- Seals the front service panel of a painting robot's turret against powder and water jets (IP65), and keeps purge air in at up to 3 mbar.
- Frame behind it: 330 × 367 mm outside, with a 290 × 327 mm opening.
- Panel in front: 329 × 366 mm, in 2.5 mm steel sheet.
- Twelve M5 screws run round the edge on a 310 × 347 mm rectangle, four along each side, centred on the frame.
- Each screw passes through a steel spacer ring, 8 mm outside and 1.6 mm thick, which stops the panel at that distance from the frame.
- The panel comes off for service and goes back on the same seal.
- Needed: 60 a year.

The spacers fix the closed gap at 1.6 mm, so the free choice is what fills it. Closed-cell sponge, 2.5 mm thick, is squeezed by 0.9 mm, or 36%. That lets it follow a thin panel between screws up to 116 mm apart, and closed cells do not soak up water.

It is cut in one piece from sheet, so there are no corner joints to leak. The outline is 329 × 366 mm, level with the panel, and the window matches the frame's opening. This leaves a strip 19.5 mm wide.

The holes are 8 mm, to fit round the spacers rather than the screws. Foam remains on both sides of each hole, 5.5 mm outside and 6 mm inside, so the seal is unbroken past every screw.

The model, in build123d:

```python
"""Front gasket."""

from types import SimpleNamespace as Sizes
from build123d import *

GASKET = Sizes(thick=2.5, squeezed=1.6, spacer=8)  # closed-cell sponge, with a spacer ring at each screw
TURRET_BOX = Sizes(half=180, front=-180, rear=255, bottom=300, plate=15, frame=8, rim=20, panel=2.5, inset=4)
INSIDE = TURRET_BOX.half - TURRET_BOX.plate
DECK = Sizes(high=675, low=540, thick=8, knee=-45, slope=60, radius=10, gland=(-128, 125), lead=(86, -75))


def border(wide, high, across=2, down=2, about=(0, 0)):
    """Evenly spaced points round a rectangle."""
    return [(about[0] + wide * (i / (across - 1) - 0.5), about[1] + high * (j / (down - 1) - 0.5))
            for i in range(across) for j in range(down) if i in (0, across - 1) or j in (0, down - 1)]


PANEL_HEIGHT = {"front": DECK.high - DECK.thick - TURRET_BOX.bottom, "rear": DECK.low - DECK.thick - TURRET_BOX.bottom}
PANEL_SCREWS = {end: border(2 * INSIDE - TURRET_BOX.rim, PANEL_HEIGHT[end] - TURRET_BOX.rim, 4, rows) for end, rows in (("front", 4), ("rear", 3))}


def screwed_sheet(wide, high, thick, screws, hole, window=None, corner=3):
    with BuildSketch() as outline:
        RectangleRounded(wide, high, corner)
        if window:
            RectangleRounded(*window, 8, mode=Mode.SUBTRACT)
        with Locations(*screws):
            Circle(hole / 2, mode=Mode.SUBTRACT)
    extrude(outline.sketch, thick)


end = "front"
thick = GASKET.thick
hole = GASKET.spacer
gap = 1

wide, high = 2 * INSIDE, PANEL_HEIGHT[end]
with BuildPart() as frame:
    screwed_sheet(wide - gap, high - gap, thick, PANEL_SCREWS[end], hole, (wide - 2 * TURRET_BOX.rim, high - 2 * TURRET_BOX.rim), 1)

result = frame.part
```
